This pipe takes the water left in an autoclave after a cycle from the chamber's floor to a tap on the right. The origin is the centre of the floor plate's upper face, with x to the right.

The plate has a 25 mm hole there, and the pipe must end level with its upper face. The other end meets a threaded socket at x = 225, 170 mm below the origin, pointing along x. The socket's welding end is 25 mm outside and about 21 mm inside. The tap beyond it has a 9 mm bore.

Heater terminals hang down to 40 mm below the origin round the pipe, and need room for a spanner. The machine's base lies 238 mm below the origin.

It sees water and steam at 134 °C, 0.24 MPa, and 0.45 MPa in the water test. 1,500 a year.

Both ends call for a 25 mm outside diameter, so one plain tube with a single bend does the job, with no elbow and no extra welds under pressure. The wall is 2 mm, which matches the socket's end and lets the two be butt welded. Pressure needs far less: 0.45 × 21 / (2 × 2) = 2.4 MPa. The 21 mm bore has more than five times the area of the tap's 9 mm, so the tap sets the flow.

The bend has a centreline radius of 50 mm, twice the diameter, which a tube bender makes without flattening the tube much. It leaves 120 mm of straight pipe at the top. The bend thus starts 80 mm below the heater terminals and stays out of the spanner's way. The level run to the tap passes 55 mm above the base.

The material is 304, as it is welded to the vessel and stays wet. It is passivated.

CAD program (build123d, mm):

```python
"""Drain pipe. z = 0 is the ground under the machine; the floor plate's upper face is at z = 340."""

from build123d import *

CAB = 490
TOP_Z = 870
SHEET = 1
WALL = CAB / 2
DRAIN_Z = 170
DRAIN_GAP = 3
DEPTH = 550
PLATE = 3
SEAT_Z = TOP_Z + 20
FLOOR_Z = SEAT_Z - DEPTH
SOCKET_L = 13
DRAIN_D, DRAIN_WALL, DRAIN_BEND = 25, 2, 50
CUT = Mode.SUBTRACT
DRAIN_END = WALL - SHEET - DRAIN_GAP - SOCKET_L - PLATE
DRAIN_PATH = [(0, 0, FLOOR_Z), (0, 0, DRAIN_Z), (DRAIN_END, 0, DRAIN_Z)]
points = DRAIN_PATH
radius = DRAIN_BEND
d = DRAIN_D
bore = DRAIN_D - 2 * DRAIN_WALL

with BuildPart() as part:
    with BuildLine() as path:
        FilletPolyline(*points, radius=radius)
    with BuildSketch(Plane(points[0], z_dir=Vector(points[1]) - Vector(points[0]))):
        Circle(d / 2)
        if bore:
            Circle(bore / 2, mode=CUT)
    sweep(path=path.wire())

result = part.part
```
